- The nut inside the plastic foot of an audio stand. The owner turns the foot by hand to clamp a column.
- Datum: its end nearest the glass shelf; distances run down.
- Rod: M8 x 1.25, threaded from 12 to 42 mm when tight. At least 8 mm must engage, with 5 mm of spare thread above. The owner starts it by feel.
- Plastic is moulded round it, 35.6 mm across outside, and needs 2 mm of cover. Melt must not reach the thread.
- The shelf has a 12 mm hole; the pull should land outside a 22 mm circle.
- Loads: 600 N towards the shelf and 3 N m of torque from the plastic.
- Length available: 60 mm.
- Indoor use, 80,000 a year.

Six hundred newtons has to spread from an 8 mm thread to a ring outside 22 mm, so the insert has a steel flange, 30 mm across and 3 mm thick. Behind it a hexagon, 14 mm across flats and 6 mm long, takes the torque from the plastic.

The thread starts 19 mm down, 7 mm past the start of the rod's thread, which covers the spare travel. It runs to the end at 30 mm, with about 10 mm at full depth. Above it a plain 8.6 mm bore guides the rod, and a cone leads it in, so it starts by feel. The bore also gives a mould pin a seat that shuts out the melt, and the bare 13 mm tail can sit in a pocket of the mould.

Turning this from 30 mm bar would cut away about 80% of the metal. It is cold formed from C10C wire instead, then pierced, tapped and zinc plated.

CAD program (FreeCAD, mm):

```python
"""Foot insert, drawn upside down: z = 0 is the end nearest the glass, and z grows towards the floor."""

import math

import FreeCAD as App
import Part
from FreeCAD import Vector

THREAD = 8
INSERT_L = 30
INSERT_D = 13
INSERT_FLANGE_D = 30
INSERT_FLANGE_T = 3
INSERT_AF = 14
INSERT_HEX = 6  # length
INSERT_BORE = 8.6  # guides the rod to the thread
INSERT_BORE_L = 19

# the thread's lead-in
lead_in = Part.makeCone(
    INSERT_BORE / 2, 0, INSERT_BORE / 2, Vector(0, 0, INSERT_BORE_L)
)

flange = Part.makeCylinder(INSERT_FLANGE_D / 2, INSERT_FLANGE_T)

hex_r = INSERT_AF / math.cos(math.pi / 6) / 2
corners = [
    Vector(
        hex_r * math.cos(i * math.pi / 3),
        hex_r * math.sin(i * math.pi / 3),
        INSERT_FLANGE_T,
    )
    for i in range(6)
]
hexagon = Part.Face(Part.makePolygon(corners + [corners[0]])).extrude(
    Vector(0, 0, INSERT_HEX)
)

barrel = Part.makeCylinder(
    INSERT_D / 2,
    INSERT_L - INSERT_FLANGE_T - INSERT_HEX,
    Vector(0, 0, INSERT_FLANGE_T + INSERT_HEX),
)

body = flange.fuse(hexagon).fuse(barrel)
body = body.cut(Part.makeCylinder(INSERT_BORE / 2, INSERT_BORE_L))
body = body.cut(lead_in)
body = body.cut(Part.makeCylinder(THREAD / 2, INSERT_L))

result = body.removeSplitter()
Part.show(result)
```
